Owners tie the cart down by an eye under the handle end of its floor, with a light lashing that pulls down with up to 50 N. The eye mounts on the flat underside of a 1.5 mm sheet, at two 5 mm fixings 47.2 mm apart. A flange hangs 28.5 mm below that underside, with its inner face 27.5 mm behind the fixings, and the lashing must pass below it. When the cart is folded, another sheet faces this one 64 mm away, and the eye has to fit between. It is often wet with salt water. 3,000 are needed a year.

Bent wire gives a smooth eye for rope, with no welding. I use 4 mm stainless 304, bent in one piece and passivated.

Each end is curled into a ring for a 5 mm rivet. From there an arm runs 22 mm rearward under the sheet and turns down just inside the flange. The loop's lowest point is 59.5 mm below the sheet, so it clears the facing sheet by 4.5 mm when folded. It leaves an opening 34 mm wide and about 27 mm high below the flange, enough for rope or a hook.

The arms are the weak place. With 25 N on each, the moment at the rivet is at most 25 x 22 = 550 Nmm. Over a section modulus of 6.3 mm³ that is 88 MPa, well below yield. A hard sideways pull would bend the loop, which is acceptable for a light lashing.

The model, in CadQuery:

```python
"""Pull loop. Hangs from the deck's underside, z = 0. Its arms run toward -x and end in eyes for rivets."""

import math

import cadquery as cq

NEAR, FAR = -1, 1
SHEET = 1.5
RIVET_HOLE = 5.2
LOOP_WIRE = 4
LOOP_W = 38
LOOP_H = 61
LOOP_ARM, LOOP_R, EYE_R = 22, 6, (RIVET_HOLE + LOOP_WIRE) / 2

z, low = -LOOP_WIRE / 2, SHEET + (LOOP_WIRE + LOOP_W) / 2 - LOOP_H


def side(s):
    """Points along one side, from the eye's open end to the foot of the upright."""
    y = s * LOOP_W / 2
    bend = LOOP_R * (1 - math.sqrt(0.5))
    return [
        (EYE_R - LOOP_ARM, y + s * EYE_R, z),
        (-LOOP_ARM - EYE_R, y + s * EYE_R, z),
        (-LOOP_ARM, y, z),
        (-LOOP_R, y, z),
        (-bend, y, z - bend),
        (0, y, z - LOOP_R),
        (0, y, low),
    ]


# Arcs through three points, joined by straight lines
points = [cq.Vector(*p) for p in side(NEAR) + [(0, 0, low - LOOP_W / 2)] + side(FAR)[::-1]]
edges = []
for i in range(0, len(points), 3):
    if i:
        edges.append(cq.Edge.makeLine(points[i - 1], points[i]))
    edges.append(cq.Edge.makeThreePointArc(*points[i : i + 3]))
path = cq.Wire.assembleEdges(edges)

result = (
    cq.Workplane("XZ", origin=(EYE_R - LOOP_ARM, -LOOP_W / 2 - EYE_R, z))
    .circle(LOOP_WIRE / 2)
    .sweep(path)
)
```
